This frame joins a lens shade to its adapter ring and guides the slide. Datum: lens axis and ring flange face.

- Ring: spigot 80.9 × 4.3 mm, flange 88 mm, groove centred 2.8 mm in. A 3 mm pin, 2 mm proud, sits 42 mm below the axis. Two M3 screws with 1.4 mm tips press into the groove, inward and down at 45°.
- Slide: 36 × 5 mm, centred 65.9 mm below, with a spine 8.6 mm wide and up to 9.2 mm above slide centre. It runs on 1 mm linings 30.4 mm long, with 0.1 mm play. Two 2.4 mm sprung plugs press on it from above, 13.3 mm off centre.
- The front frame must stop 30.5 mm ahead of the flange face. The folded slide rests level with that face.
- An 87.5 mm square bellows frame is cemented in front.
- Drawn out, a 40.4 × 9.6 mm strap across the slide's rear end stops on this frame, 0.7 mm behind the flange face.
- A nameplate, 26.4 × 7.4 × 0.38 mm, is glued into the neck's rear face, centred 49.6 mm below the axis. A moulded cap is glued over the foot's right end, seen from the lens.

Loads: 50 N at the stops, 30 N down at the front, 93 mm ahead. Keep it light; 3,000 a year.

Ring seat, neck and guide point in different directions, and milling them from solid would turn nearly all of the block into chips. At 3,000 a year a die casting in A380 pays. Walls have 2° draft, the plate is 2 mm thick, and pockets core out the neck and the seat's corners to save weight.

Only the fits and threads are machined. The bore is milled to 81 mm, 4.5 mm deep, and the guide slot is milled through. A notch 3.2 mm wide takes the pin.

A nose runs 26 mm forward of the plate's rear face, over and under the slide. It gives the linings their 30.4 mm, and its end is the inner stop.

Two lugs carry the M3 threads at 45°. Beyond each thread a 1.55 mm hole backs the screw's thin tip. Two tapped bosses on the nose hold the plugs, their springs and set screws. A serrated foot gives the fingers a grip.

The part in FreeCAD (millimetres):

```python
"""Rear frame. Y = 0 is under the feet and Z = 0 is the plate's rear face.

Z points to the lens; the ring's flange face is at Z = 4.5.
"""

from math import cos, degrees, radians, sin, sqrt, tan
import FreeCAD as App
import Part
from FreeCAD import Vector

AXIS = 74.5  # optical axis above the feet
M3 = 3
PITCH = {M3: 0.5}
DRAFT, CORE_DRAFT, ROOT_R = 2, 3, 0.6
REAR, REAR_CORNER, REAR_T, OPENING_D = 90, 7.5, 2, 79.5
SEAT_D, SEAT_H, SEAT_OUT = 81, 4.5, 89.6  # for the adapter rings of bayonets 50, 60 and 70
BOSS, BOSS_CORNER = 78, 6.6
NOTCH_W, NOTCH_END, NOTCH_DEPTH = 3.2, 44.2, 2.5  # takes the ring's index pin
LUG_H, LUG_TIP, LUG_SIDE = 5.6, (50.2, 5.2), 8
NECK_W, NECK_R, WEB_W = 30.6, 3, 42
LABEL = (26.4, 7.4)
LABEL_Y = 24.9
RECESS = 0.5
FOOT_X, FOOT_H, FOOT_FRONT = (-24.8, 25.2), 17.5, 3.5
SHOULDER_X, SHOULDER_H = -21, 18.3
TEETH, TOOTH_H, FOOT_CORNER = 13, 0.5, 1.3
PAD_H, PAD_X = 5.2, 11  # the pads' faces are the pointers of the two scales on the spine
ARCH_TOP, ARCH_R = 18.7, 2
POCKET, POCKET_FLOOR, POCKET_WALL = (24, 7.5), 2, 2  # pockets core out the neck and the seat's corners
CLAMP_ANGLE, CLAMP_Z, LUG_SEAT = 45, 1.7, (46.9, 8.5)
CLAMP_L = 13.5
LUG_TAP, LUG_DRILL, TIP_GUIDE = 6.6, 7.4, 1.55  # beyond the thread a narrow hole backs the tip
RAIL_Z = 8.6
RAIL_T = 5
SPINE_W = 8.6
NOSE_W, NOSE_Y, NOSE_R, NOSE_END = 33, (1.2, 16.5), 2.5, 26
GUIDE_W, GUIDE_PLAY = 39, 0.1  # the play is in all, at the ribs and at the spine; the rail touches no metal
LINING = 1
LINING_W = 31.6
LINING_L = 30.4
LIP_L, LIP_H, LIP_PLAY, REBATE_W = 1.2, 1.5, 0.2, 4
RAIL_TOP = RAIL_Z + RAIL_T / 2
FLOOR_Y, ROOF_Y, ARCH_W = RAIL_TOP - RAIL_T - LINING, RAIL_TOP + GUIDE_PLAY + LINING, SPINE_W + GUIDE_PLAY + 2 * LINING
REBATE_Y, GUIDE_MIDDLE = FLOOR_Y - LIP_H - LIP_PLAY + REBATE_W / 2, SEAT_H - LINING_L / 2
PLUG_X = 13.3
PLUG_L = 3
SPRING_L = 3.5
SET_L, SET_TAP = 3, 4.5
PLUG_TOP = RAIL_TOP + PLUG_L + SPRING_L + SET_L
PLUG_BOSS = PLUG_TOP - GUIDE_MIDDLE * tan(radians(DRAFT))  # at the parting; at the plug the drafted boss is flush with the set screw


def cut_square(size, corner, radius=0):
    """The corners of a square on the optical axis, its own corners cut."""
    a = size / 2
    b = a - corner
    points = [(a, -b), (a, b), (b, a), (-b, a), (-a, b), (-a, -b), (-b, -a), (b, -a)]
    return [(x, AXIS + y, radius) for x, y in points]


def span(x0, x1, y0, y1, radius=0):
    """A rectangle between two x and two y."""
    return [(x0, y0, radius), (x1, y0, radius), (x1, y1, radius), (x0, y1, radius)]


def drafted(corners, height, draft=DRAFT):
    """A prism on a counterclockwise outline; it narrows on the way.

    A corner is (x, y), or (x, y, radius) if rounded. From (x, y, cx, cy) an arc
    about (cx, cy) leads to the next corner; arcs meet their neighbours tangentially.
    """
    inset = abs(height) * tan(radians(draft))
    up = Vector(0, 0, height)

    nodes = []  # points, each with the centre of the arc that starts there
    for before, corner, after in zip(corners[-1:] + corners[:-1], corners, corners[1:] + corners[:1]):
        point = Vector(corner[0], corner[1], 0)
        if len(corner) == 4:
            nodes.append((point, Vector(corner[2], corner[3], 0)))
        elif len(corner) == 3 and corner[2]:
            radius = corner[2]
            a = (Vector(before[0], before[1], 0) - point).normalize()
            b = (Vector(after[0], after[1], 0) - point).normalize()
            half = a.getAngle(b) / 2
            centre = point + (a + b).normalize() * (radius / sin(half))
            nodes.append((point + a * (radius / tan(half)), centre))
            nodes.append((point + b * (radius / tan(half)), None))
        else:
            nodes.append((point, None))
    base = [point for point, centre in nodes]
    following = base[1:] + base[:1]

    inward = []  # normals at the start and at the end of each side
    for (point, centre), after in zip(nodes, following):
        if centre is None:
            way = Vector(point.y - after.y, after.x - point.x, 0).normalize()
            inward.append((way, way))
        else:
            turn = 1 if (point - centre).cross(after - centre).z > 0 else -1
            inward.append(((centre - point).normalize() * turn, (centre - after).normalize() * turn))

    end = []
    for i, point in enumerate(base):
        a, b = inward[i - 1][1], inward[i][0]
        end.append(point + (a + b) * (inset / (1 + a.dot(b))) + up)

    first, last, faces = [], [], []
    for (p0, centre), p1, q0, q1 in zip(nodes, following, end, end[1:] + end[:1]):
        if centre is None:
            first.append(Part.makeLine(p0, p1))
            last.append(Part.makeLine(q0, q1))
            faces.append(Part.Face(Part.makePolygon([p0, p1, q1, q0, p0])))
        else:
            a, b = p0 - centre, p1 - centre
            middle = (a + b).normalize()
            top = centre + up
            first.append(Part.Arc(p0, centre + middle * a.Length, p1).toShape())
            last.append(Part.Arc(q0, top + middle * (q0 - top).Length, q1).toShape())
            faces.append(Part.makeLine(p0, q0).revolve(centre, a.cross(b), degrees(a.getAngle(b))))
    faces += [Part.Face(Part.Wire(first)), Part.Face(Part.Wire(last))]
    return Part.Solid(Part.Shell(faces))


def both_sides(shape):
    return shape.fuse(shape.mirror(Vector(0, 0, 0), Vector(1, 0, 0))).removeSplitter()


def edges_at(shape, x, y0, y1, z):
    """The edges with their middle at height z, within x to both sides and between two y."""
    found = []
    for edge in shape.Edges:
        middle = edge.CenterOfMass
        if abs(middle.x) < x and y0 < middle.y < y1 and abs(middle.z - z) < 0.1:
            found.append(edge)
    return found


def slot(length, width, y, z, height):
    """A prism with round ends, along X."""
    x, r = (length - width) / 2, width / 2
    outline = [
        Part.LineSegment(Vector(-x, y - r, z), Vector(x, y - r, z)),
        Part.Arc(Vector(x, y - r, z), Vector(x + r, y, z), Vector(x, y + r, z)),
        Part.LineSegment(Vector(x, y + r, z), Vector(-x, y + r, z)),
        Part.Arc(Vector(-x, y + r, z), Vector(-x - r, y, z), Vector(-x, y - r, z)),
    ]
    return Part.Face(Part.Wire([curve.toShape() for curve in outline])).extrude(Vector(0, 0, height))


def disc(radius, height, angle=DRAFT):
    """A drafted disc on the optical axis, its seam on a diagonal."""
    end = radius - abs(height) * tan(radians(angle))
    cone = Part.makeCone(radius, end, abs(height), Vector(0, AXIS, 0), Vector(0, 0, height / abs(height)))
    return cone.rotated(Vector(0, AXIS, 0), Vector(0, 0, 1), 45)


def serrations(x, side):
    """The points of a serrated end, from the bottom up."""
    return [(x - side * TOOTH_H * (1 - k % 2), FOOT_H * k / (2 * TEETH)) for k in range(2 * TEETH + 1)]


def blind_hole(start, way, diameter, depth):
    """A drilled hole with its point, against the way out."""
    radius = diameter / 2
    point = Part.makeCone(radius, 0, radius * tan(radians(31)), start - way * depth, way * -1)
    return Part.makeCylinder(radius, depth, start, way * -1).fuse(point)


def tapped_hole(start, way, size, tapped, drilled):
    thread = Part.makeCylinder(size / 2, tapped, start, way * -1)
    return blind_hole(start, way, size - PITCH[size], drilled).fuse(thread).removeSplitter()


def clamp_start(side):
    """1 mm off a lug's slanted face, and the way out along the clamp screw."""
    way = Vector(side * cos(radians(CLAMP_ANGLE)), sin(radians(CLAMP_ANGLE)), 0)
    return Vector(side * LUG_SEAT[0], AXIS + LUG_SEAT[1], CLAMP_Z) + way, way


def plug_start(side):
    """On top of the nose, where a friction plug goes in."""
    return Vector(side * PLUG_X, PLUG_TOP, GUIDE_MIDDLE), Vector(0, 1, 0)


def guide():
    """The slot for the rail and its linings, and the arch for the spine."""
    rail = slot(GUIDE_W, ROOF_Y - FLOOR_Y, (FLOOR_Y + ROOF_Y) / 2, -NOSE_END, 2 * NOSE_END)
    arch = drafted(span(-ARCH_W / 2, ARCH_W / 2, RAIL_Z, ARCH_TOP, ARCH_R), 2 * NOSE_END, 0)
    return rail.fuse(arch.translated(Vector(0, 0, -NOSE_END))).removeSplitter()


def pocket_core(corners):
    height = REAR_T + POCKET_FLOOR
    core = drafted(corners, height, CORE_DRAFT)
    core = core.makeFillet(ROOT_R, [edge for edge in core.Edges if edge.CenterOfMass.z > height - 0.1])
    return core.translated(Vector(0, 0, -REAR_T))


def pocket_cores():
    a = BOSS / 2 - POCKET_WALL
    b = a - (BOSS_CORNER - POCKET_WALL / 2)
    radius, r = SEAT_D / 2 + POCKET_WALL, 1.2
    # centre of the rounding between a straight side and the round wall
    u = a - r
    v = sqrt((radius + r) ** 2 - u**2)
    part = radius / (radius + r)
    corner = pocket_core(
        [
            (a, v),
            (a, b, r),
            (b, a, r),
            (v, a, v, u),
            (v * part, u * part, 0, 0),
            (u * part, v * part, u, v),
        ]
    ).translated(Vector(0, AXIS, 0))
    neck = span(-POCKET[0] / 2, POCKET[0] / 2, LABEL_Y - POCKET[1] / 2, LABEL_Y + POCKET[1] / 2, 1.5)
    cores = [corner.rotated(Vector(0, AXIS, 0), Vector(0, 0, 1), angle) for angle in (0, 90, 180, 270)]
    return cores + [pocket_core(neck)]


def lugs(height):
    x, y = LUG_TIP[0], AXIS + LUG_TIP[1]
    # the tip is rounded to 0.8
    return both_sides(drafted([(x - LUG_SIDE, y - LUG_SIDE), (x, y, 0.8), (x - LUG_SIDE, y + LUG_SIDE)], height))


def plate(height):
    """The square plate and the web down to the foot."""
    x, y = WEB_W / 2, AXIS - REAR / 2
    web = drafted([(-5, FOOT_H), (x, FOOT_H), (x, y, 2), (x + 5, y), (x + 5, y + 5), (-5, y + 5)], height)
    return drafted(cut_square(REAR, REAR_CORNER, 1), height).fuse(both_sides(web)).removeSplitter()


def seat_and_neck(foot):
    """The seat before boring, and the neck that flares into it and into the foot."""
    radius, x = SEAT_OUT / 2, NECK_W / 2 + NECK_R
    y = AXIS - sqrt((radius + NECK_R) ** 2 - x**2)  # centre of the upper flare
    part = radius / (radius + NECK_R)
    end, top = x + 7, AXIS - BOSS / 2 + 5  # inside the square boss
    end_y = AXIS - sqrt(radius**2 - end**2)
    neck = drafted(
        [
            (-5, FOOT_H / 2),
            (x + 2, FOOT_H / 2),
            (x + 2, SHOULDER_H),
            (NECK_W / 2, SHOULDER_H, NECK_R),
            (NECK_W / 2, y, x, y),
            (x * part, AXIS - (AXIS - y) * part, 0, AXIS),
            (end, end_y),
            (end + (top - end_y) * (AXIS - end_y) / end, top),  # on the arc's tangent
            (-5, top),
        ],
        SEAT_H,
    )
    # the neck brings the lowest arc of the round seat
    below = Part.makeBox(2 * REAR, top, SEAT_H + 2, Vector(-REAR, 0, -1))
    seat = drafted(cut_square(BOSS, BOSS_CORNER), SEAT_H)
    for shape in (disc(radius, SEAT_H).cut(below), both_sides(neck), drafted(foot, SEAT_H)):
        seat = seat.fuse(shape)
    return seat.removeSplitter()


def plug_bosses():
    x0, x1 = 2 * PLUG_X - NOSE_W / 2, NOSE_W / 2
    boss = drafted(
        [
            (x0 - 3, RAIL_Z),
            (x1, RAIL_Z),
            (x1, PLUG_BOSS, 1),
            (x0, PLUG_BOSS, 1),
            (x0, NOSE_Y[1], 1),
            (x0 - 3, NOSE_Y[1]),
        ],
        GUIDE_MIDDLE + PLUG_X - NOSE_W / 2,
    )
    return both_sides(boss)


def rear_casting():
    """The casting, with bore and guide still solid here; the die cores both, leaving stock to mill, and parts at Z = 0."""
    grip = [*serrations(FOOT_X[0], -1)[:1:-1], (FOOT_X[0] + TOOTH_H + FOOT_CORNER, 0)]
    foot = [*grip, (FOOT_X[1], 0), (FOOT_X[1], SHOULDER_H), (SHOULDER_X, SHOULDER_H), (SHOULDER_X, FOOT_H)]
    pads = [*grip, (-PAD_X, 0), (-PAD_X, RAIL_Z), (PAD_X, RAIL_Z), (PAD_X, FOOT_H)]
    lug_tops = lugs(LUG_H).cut(disc(SEAT_OUT / 2 - 0.4, LUG_H, -DRAFT))

    # where seat and neck stand on the plate
    ground = Part.makeBox(2 * REAR, 2 * AXIS + 1, 1, Vector(-REAR, -1, -1))
    seat = seat_and_neck(foot).fuse(ground).removeSplitter()
    root = edges_at(seat, REAR / 2, SHOULDER_H - 0.1, AXIS + REAR / 2, 0)
    seat = seat.makeFillet(ROOT_R, root).common(plate(SEAT_H + 1))

    nose = drafted(span(-NOSE_W / 2, NOSE_W / 2, *NOSE_Y, NOSE_R), -NOSE_END)
    front = drafted(foot, -FOOT_FRONT).fuse(nose).removeSplitter()
    front = front.makeFillet(ROOT_R, edges_at(front, NOSE_W / 2, *NOSE_Y, -FOOT_FRONT))

    casting = seat
    for shape in (
        drafted(foot, SEAT_H),
        lug_tops,
        drafted(pads, PAD_H),
        plate(-REAR_T),
        lugs(-REAR_T),
        front,
        plug_bosses(),
    ):
        casting = casting.fuse(shape).removeSplitter()

    # room for the floor lining's front lip
    lip_z = SEAT_H - LINING_L + LIP_L + LIP_PLAY
    lip = Part.makeBox(2 * NOSE_W, RAIL_Z, NOSE_END, Vector(-NOSE_W, 0, lip_z - NOSE_END))
    notch = drafted(span(-NOTCH_W / 2, NOTCH_W / 2, AXIS - NOTCH_END, AXIS, 1), NOTCH_DEPTH, -CORE_DRAFT)
    notch = notch.translated(Vector(0, 0, SEAT_H - NOTCH_DEPTH))
    width, height = LABEL[0] + 0.4, LABEL[1] + 0.4
    label = drafted(span(-width / 2, width / 2, LABEL_Y - height / 2, LABEL_Y + height / 2, 1.2), -RECESS, 0)
    label = label.translated(Vector(0, 0, SEAT_H))
    for core in (lip, disc(OPENING_D / 2, -REAR_T, -CORE_DRAFT), notch, *pocket_cores(), label):
        casting = casting.cut(core)
    return casting


frame = (
    rear_casting()
    .cut(Part.makeCylinder(SEAT_D / 2, SEAT_H, Vector(0, AXIS, 0)))
    .cut(guide())
    .cut(slot(LINING_W + REBATE_W, REBATE_W, REBATE_Y, SEAT_H - LIP_L, PAD_H))
)
for side in (-1, 1):
    lug = clamp_start(side)
    frame = (
        frame.cut(tapped_hole(*lug, M3, LUG_TAP + 1, LUG_DRILL + 1))
        .cut(blind_hole(*lug, TIP_GUIDE, CLAMP_L))
        .cut(tapped_hole(*plug_start(side), M3, SET_TAP, PLUG_TOP - RAIL_TOP))
    )

result = frame.removeSplitter()
Part.show(result)
```
